- Shows a player's score, 0 to 6, on a rail behind a toy's controller.
- Datum: the rail's top face, on the centre line of its slot.
- Rail: 2.2 mm thick. The slot is 4 mm wide and 66.4 mm long, with round ends.
- Seven marks, 9 mm apart, lie 4.5 to 7.5 mm to one side of the centre line. The end marks are 27 mm from the middle, and the slider should stop there.
- A rim 0.8 mm high stands 4.3 mm to the other side.
- Under the rail a given clip, 3.5 mm thick, holds the slider on. It has two press holes, 8.4 mm apart, each with three crush ribs that leave a 3 mm circle for the peg.
- Moved by a fingertip; must not drift when the table is knocked.
- One a controller, 50,000 a year.

The clip's holes settle the underside: two studs 8.4 mm apart. At 3.75 mm they run in the 4 mm slot and keep the slider from turning. Their outer edges meet the slot's ends at the first and last mark, so no other stop is needed.

Each stud is 2.45 mm long before it steps down to a 3.08 mm peg. The clip seats on that step and leaves 0.25 mm of play on the 2.2 mm rail. Between the studs a 2.5 mm pin carries a 2.5 × 1 mm O-ring. Its 4.5 mm outside is squeezed in the slot, which holds the score.

On top is a 2 mm plate, 14 mm wide. One side narrows to a pointer that reaches 6 mm out, over the marks; the other ends at 4 mm, just short of the rim. A rib 3 mm high gives the fingertip a hold.

It is one ABS moulding that draws up and down, and clear ABS lets the marks show through.

The model, in CadQuery:

```python
"""Score slider."""

import math
import cadquery as cq

DRAFT, SLIGHT = 1, 0.7                    # draft of walls, and of pins, bores and bosses
GAP = 0.25                                # running play, on a diameter or end to end
GRIP = 0.08                               # a pressed peg is so much larger than the circle of the ribs in its hole
LEAD = 0.4
BORE = 4
HOLE = 3
STUD = BORE - GAP
PEG = HOLE + GRIP
SCORE_RING_BORE = 2.5
CLIP_PEGS = (-4.2, 4.2)
RAIL_THICK = 2.2


def turned(rows):
    """A solid of revolution about Z through rows of (height, diameter)."""
    profile = [(0, rows[0][0]), *((d / 2, z) for z, d in rows), (0, rows[-1][0])]
    return cq.Workplane("XZ").polyline(profile).close().revolve(360, (0, 0), (0, 1))


def flare(long):
    """What a pin or a bore gains in diameter over its length."""
    return 2 * abs(long) * math.tan(math.radians(SLIGHT))


plate = (
    cq.Workplane("XY")
    .polyline([(0.8, -6), (7, -3), (7, 4), (-7, 4), (-7, -3), (-0.8, -6)])
    .close()
    .extrude(2)
)

# The grip narrows by its draft, with a bevel round its end
length, width, height, bevel = 5.5, 2, 3, 0.4
top_width = width - 2 * (height - bevel) * math.tan(math.radians(DRAFT))
grip = (
    cq.Workplane("XY", origin=(0, -0.25, 2))
    .slot2D(length + width, width, 90)
    .extrude(height - bevel, taper=DRAFT)
)
grip_end = (
    cq.Workplane("XY", origin=(0, -0.25, 2 + height - bevel))
    .slot2D(length + top_width, top_width, 90)
    .extrude(bevel, taper=45)
)

# A stud, STUD at its shoulder, that ends in a peg for the clip
shoulder = -RAIL_THICK - GAP
tip = shoulder - 3.2
stud = turned([
    (0, STUD + flare(shoulder)),
    (shoulder, STUD),
    (shoulder, PEG),
    (tip + LEAD, PEG),
    (tip, PEG - 2 * LEAD),
])

# A tapering pin, SCORE_RING_BORE at its root
small = SCORE_RING_BORE - flare(RAIL_THICK)
pin = turned([(0, SCORE_RING_BORE), (-RAIL_THICK + LEAD, small), (-RAIL_THICK, small - 2 * LEAD)])

result = plate.union(grip).union(grip_end).union(pin)
for x in CLIP_PEGS:
    result = result.union(stud.translate((x, 0, 0)))
```
